A mower's removable hood is a 2 mm steel skin that needs its shape held and its screws received at each side. With y rearward from the middle roller and z up from the floor, the skin's outside runs from (-466, 275) to (-466, 451), then toward (-315, 541) and on to (-140, 565), with the corner at (-315, 541) rounded to an arch of 780 mm radius, and level to y 23, where a 20 mm lip turns down. M6 screws come through the frame's wall at (-453, 290), (-412, 468), (-218, 537) and (7, 552). When unbolted, the hood must rest at each side on two 6 mm thick pegs in the same plane as the screws' threads; the pegs are 7 mm wide at the top, 13 mm at the foot and 12 mm high, with their tops at (-453, 280) and (-85, 547). A person may lean on the rear edge with 400 N, shared by both sides. The shop needs 1,600 a year.

The skin alone is too thin for an M6 thread and would lose its arch when lifted off. A 6 mm S235 rib, laser-cut to the skin's inner line and welded in, does both jobs. Its thickness gives six turns of M6 thread, tapped in the rib itself, so no loose nuts are needed inside.

The rib is 22 mm deep and follows the nose, arch and top in one piece. Cutting the curve by laser costs no tool and gives the welder a template for the rolled skin.

Two notches fit over the pegs with 0.3 mm of play at each flank. Their taper guides the hood down until the screw holes line up. At the rear peg 16 mm of depth remains above the notch.

With the hood bolted, a person's weight on the rear edge lands close to the screw at y 7, so the rib has little overhang to carry.

The model, in FreeCAD:

```python
"""Hood rib."""

import math
import FreeCAD as App
import Part
from FreeCAD import Vector

COVER_T = 2
HOOD_LIP = 20
NOSE_Y = -466
TOP_Z = 565
NOSE_TOP, ARCH, CREASE = (NOSE_Y, 451), (-315, 541), (-140, TOP_Z)
ARCH_R, NOSE_LOW_Z = 780, 275
BAY_FRONT = 23
HOOD_SCREWS = [(-453, 290), (-412, 468), (-218, 537), (7, 552)]
RIB_T, RIB_W = 6, 22  # the ribs inside the hood take its screws
HOOD_PEGS, PEG_H, PEG_TOP, PEG_FOOT, PEG_PLAY = [(-453, 280), (-85, 547)], 12, 7, 13, 0.3  # the middle of each peg's top


def outline(corners):
    """The face inside corners (y, z) or (y, z, radius), on the rib's low x side."""
    ends, edges = [], []
    for before, corner, after in zip(corners[-1:] + corners[:-1], corners, corners[1:] + corners[:1]):
        p, r = Vector(-RIB_T / 2, *corner[:2]), corner[2] if len(corner) > 2 else 0
        a = (Vector(-RIB_T / 2, *before[:2]) - p).normalize()
        b = (Vector(-RIB_T / 2, *after[:2]) - p).normalize()
        half = a.getAngle(b) / 2
        middle = p + (a + b).normalize() * (r / math.sin(half) - r)
        ends.append((p + a * (r / math.tan(half)), middle, p + b * (r / math.tan(half)), r))
    for (start, middle, end, r), following in zip(ends, ends[1:] + ends[:1]):
        if r:
            edges.append(Part.Arc(start, middle, end).toShape())
        if (following[0] - end).Length > 1e-6:
            edges.append(Part.LineSegment(end, following[0]).toShape())
    return Part.Face(Part.Wire(edges))


def shifted(corners, by):
    """An open line of corners, moved square to its right; the radii stay concentric, but none falls below 2."""
    ways = [(Vector(*b[:2], 0) - Vector(*a[:2], 0)).normalize() for a, b in zip(corners, corners[1:])]
    out = []
    for corner, a, b in zip(corners, ways[:1] + ways, ways + ways[-1:]):
        p = Vector(*corner[:2], 0) + Vector(a.y + b.y, -a.x - b.x, 0) * (by / (1 + a.dot(b)))
        out.append((p.x, p.y, max(corner[2] + math.copysign(by, a.cross(b).z), 2) if len(corner) > 2 else 0))
    return out


HOOD_LINE = [(NOSE_Y, NOSE_LOW_Z), (*NOSE_TOP, 2 * COVER_T), (*ARCH, ARCH_R), (*CREASE, 2 * COVER_T), (BAY_FRONT, TOP_Z, 2 * COVER_T), (BAY_FRONT, TOP_Z - HOOD_LIP)]


def peg_face(play=0):
    """A hood peg, hanging from the middle of its top, or with play at its flanks the notch for it."""
    top, foot = PEG_TOP / 2 + play, PEG_FOOT / 2 + play
    return outline([(top, 0, 2), (-top, 0, 2), (-foot, -PEG_H, 1), (foot, -PEG_H, 1)])


line = [*HOOD_LINE[:-2], (BAY_FRONT - 5, TOP_Z)]
screws = HOOD_SCREWS
pegs = HOOD_PEGS

inside = shifted(line, COVER_T)
across = Vector(RIB_T, 0, 0)
rib = outline(inside + shifted(line, COVER_T + RIB_W)[::-1]).extrude(across)
for y, z in screws:
    rib = rib.cut(Part.makeCylinder(6 / 2, RIB_T, Vector(-RIB_T / 2, y, z), Vector(1, 0, 0)))
for y, z in pegs:
    rib = rib.cut(peg_face(PEG_PLAY).extrude(across).translated(Vector(0, y, z)))

result = rib
Part.show(result)
```
